- One finger of a sack gripper's comb. It swings in under a sack between conveyor rollers and carries it.
- Datum: the jaw's shaft; x away from the sack, y up.
- It is held by two bars, each 15 mm thick and 20 high, with their near faces at x = 12. Their middles are at y = −70 and y = −145.
- The sack rests at y = −182 and must be supported as far in as x = −125. Sacks are 80 to 165 high.
- Rollers: 100 mm pitch, 40 mm gaps, clear for 60 mm below the sack.
- Load: 100 kg stopped at 1 g, on 16 fingers: 123 N each. Allow three times that at the tip, as sacks lie unevenly.
- Nothing may snag woven cloth.
- 2,400 a year.

At 2,400 a year a flat profile is cheapest. The laser cuts post, heel and finger in one piece from 20 mm 6061-T6 plate, and tumbling rounds the edges that touch the cloth. In a 40 mm gap, 20 mm leaves 10 on each side.

The finger is 13 mm deep where it leaves the post. With 370 N at the tip, 117 mm away, it sees 370 × 117/563 = 77 MPa, well below yield. Toward the tip it thins to 6 mm, so it slides under the sack. The tip's lower corner swings 44 mm below the sack, inside the 60 allowed.

The heel lies under the lower bar and is pulled against it by one M6 screw from above, in a thread 20 mm deep. A second screw passes the 14 mm post into the upper bar, 75 mm higher. That distance carries the finger's moment, so neither screw has to resist it alone.

The upper screw's head is sunk from the sack's side. On the post's inner face it would stand 6 mm proud, 112 mm above the sack's underside, and could snag the cloth of any sack over 107 mm high. The counterbore is 11 mm wide and 6.5 mm deep, with its rim rounded to 1 mm, so the 6 mm head lies 0.5 mm below the face. That leaves 7.5 mm of the post under the head, and an M6 × 20 screw reaches 12.5 mm into the 15 mm bar.

The part in CadQuery (millimetres):

```python
"""Tine."""

import cadquery as cq

CLEAR = {4: 4.5, 5: 5.5, 6: 6.6, 8: 9, 10: 11, 12: 13.5, 16: 18}
COUNTERBORE = {4: 8, 5: 10, 6: 11, 8: 14, 10: 18, 12: 20}
BAR_X = 12
BAR_T = 15
BAR_H = 20
UPPER_BAR = -70
LOWER_BAR = -145
SWING_IN = BAR_X + BAR_T
TINE_T = 20
TINE_POST = 14
TINE_BED = -182
TINE_SOLE = -195
TINE_TIP = -125
TINE_SUNK, TINE_RIM = 6.5, 1  # keeps the upper screw's head, 6 high, off the cloth


def outline(points, thickness):
    """A plate through (x, y), or (x, y, radius) for a round corner."""
    plate = cq.Workplane("XY").polyline([p[:2] for p in points]).close().extrude(thickness)
    for x, y, radius in (p for p in points if len(p) > 2):
        corner = cq.selectors.NearestToPointSelector((x, y, thickness / 2))
        plate = plate.edges("|Z").edges(corner).fillet(radius)
    return plate


def make_tine():
    """The jaw's shaft is the origin, with x away from the sack, y up and z through the plate: a post, a heel under the lower bar, and the finger that passes between the conveyor's rollers."""
    inner, top, heel, back = BAR_X - TINE_POST, UPPER_BAR + 13, LOWER_BAR - BAR_H / 2, SWING_IN + 3
    screw = (inner, UPPER_BAR, TINE_T / 2)
    return (
        outline([(inner, top, 3), (BAR_X, top), (BAR_X, heel), (back, heel), (back, TINE_SOLE, 12), (TINE_TIP + 40, TINE_SOLE, 60),
                 (TINE_TIP, TINE_BED - 6, 2), (TINE_TIP, TINE_BED, 2), (inner, TINE_BED, 6)], TINE_T)
        .copyWorkplane(cq.Workplane("ZY", origin=screw))
        .cboreHole(CLEAR[6], COUNTERBORE[6], TINE_SUNK)
        .edges("%CIRCLE")
        .edges(cq.selectors.NearestToPointSelector(screw))
        .fillet(TINE_RIM)
        .copyWorkplane(cq.Workplane("ZX", origin=(BAR_X + BAR_T / 2, heel, TINE_T / 2)))
        .hole(6, 20)
    )


result = make_tine()
```
